At the head end of a concert ukulele's fretboard, a small bar spaces the four strings and sets their height. It stands on the neck's face, 35 mm wide, in the 4.5 mm between the board's end (the datum) and the head's facing; the first fret's crown is 4.8 mm above that face at 21.4 mm, and the saddle's crest is 9.6 mm above it at 383.5 mm. The nylon strings, 0.65, 0.9, 0.8 and 0.6 mm thick, pull 37.5 N each and leave towards the tuners falling by 11 to 13°; they should clear the first fret by about 0.5 mm, the outer two being at least 25 mm apart, and 20,000 bars are needed a year.

Four slots at exact heights are slow to file by hand, so I mould the bar in ABS with the slots in it. It fills its seat at 35 x 4.5 mm and is 6.3 high, with half a degree of draft.

The slot floors start 5.05 mm up at the front face. At the first fret the strings are then at 5.05 + 4.55 x 21.4 / 383.5 = 5.30, which clears the crown by 0.50. The floors fall by 10° towards the head, a little less than the strings do. The strings therefore lie on the whole floor and leave cleanly at the front edge, where their sounding length starts.

A pitch of 9.3 mm sets the outer strings 27.9 apart and keeps them 3.6 mm from the ends. Each slot is 0.1 mm wider than its string, so the string slides when it is tuned.

A pocket 1.5 mm wide and 2.5 deep from below leaves walls of about 1.5 mm beside it, which limits sink marks there. Above it the bar stays solid, 4.5 thick and up to 3.8 high, and can still sink: the mould must hold its pressure until the gate freezes, and the slot floors are to be measured on the first mouldings. The rear edge and the ends are rounded for the hand.

CAD program (FreeCAD, mm):

```python
"""Nut. The strings leave the slots' floors at its front face, y = 0."""

import math

import FreeCAD as App
import Part
from FreeCAD import Vector

GLUE = 0.1
NUT_W = 35
NUT_T, NUT_PITCH, NUT_END_R = 4.5, 9.3, 1.5
NUT_PLAY = 0.1  # each slot is this much wider than its string
NUT_H, NUT_FLOOR, NUT_CORE = 6.3, 5.05, (31, 1.5, 2.5)  # the floor gives 0.5 over fret 1; cored from below
NUT_SLOPE = 10  # of the slots' floors: less than the strings' fall to the posts, so that they lie on the whole floor
DRAFT = 1
STRINGS = (0.65, 0.9, 0.8, 0.6)  # nylon: G, C, E, A
NUT_X = [(k - 1.5) * NUT_PITCH for k in range(4)]

X_AXIS, Z_AXIS = Vector(1, 0, 0), Vector(0, 0, 1)

# the wedge narrows along its own y, which is then turned up to z
inset = NUT_H * math.tan(math.radians(DRAFT / 2))
nut = Part.makeWedge(
    -NUT_W / 2, 0, -NUT_T, -NUT_T + inset, -NUT_W / 2 + inset,
    NUT_W / 2, NUT_H, 0, -inset, NUT_W / 2 - inset,
)
nut.rotate(Vector(0, 0, 0), X_AXIS, 90)

# the upper back edge, then the upper edges of both ends and, tangent to them, the back ones
top = [e for e in nut.Edges if e.CenterOfMass.z > NUT_H - GLUE]
nut = nut.makeFillet(NUT_T / 2, [max(top, key=lambda e: e.CenterOfMass.y)])
ends = [
    e
    for e in nut.Edges
    if e.CenterOfMass.z > NUT_H - GLUE and abs(e.CenterOfMass.x) > NUT_W / 2 - GLUE
]
nut = nut.makeFillet(NUT_END_R, ends)

for x, gauge in zip(NUT_X, STRINGS):
    r = (gauge + NUT_PLAY) / 2
    y = -2 * NUT_T
    left, right = Vector(x - r, y, r), Vector(x + r, y, r)
    floor = Part.Arc(left, Vector(x, y, 0), right).toShape()
    sides = Part.makePolygon([right, Vector(x + r, y, NUT_H), Vector(x - r, y, NUT_H), left])
    slot = Part.Face(Part.Wire([floor] + sides.Edges)).extrude(Vector(0, 4 * NUT_T, 0))
    slot.rotate(Vector(0, 0, 0), X_AXIS, -NUT_SLOPE)
    slot.translate(Vector(0, 0, NUT_FLOOR))
    nut = nut.cut(slot)

core_l, core_w, core_h = NUT_CORE
core_x = (core_l - core_w) / 2  # centres of the round ends
r1 = core_w / 2
r2 = r1 - core_h * math.tan(math.radians(DRAFT))
section = Part.makePolygon([
    Vector(-core_x, NUT_T / 2 - r1, 0),
    Vector(-core_x, NUT_T / 2 + r1, 0),
    Vector(-core_x, NUT_T / 2 + r2, core_h),
    Vector(-core_x, NUT_T / 2 - r2, core_h),
    Vector(-core_x, NUT_T / 2 - r1, 0),
])
core = Part.Face(section).extrude(Vector(2 * core_x, 0, 0))
core_ends = []
for x, angle in ((-core_x, 90), (core_x, -90)):
    centre = Vector(x, NUT_T / 2, 0)
    half_cone = Part.makeCone(r1, r2, core_h, centre, Z_AXIS, 180)
    half_cone.rotate(centre, Z_AXIS, angle)
    core_ends.append(half_cone)
core = core.multiFuse(core_ends).removeSplitter()
nut = nut.cut(core)

# the core's upper rim and the upright front edges of both ends
rim = [e for e in nut.Edges if abs(e.CenterOfMass.z - NUT_CORE[2]) <= GLUE]
nut = nut.makeFillet(NUT_CORE[1] / 3, rim)

result = nut
Part.show(result)
```
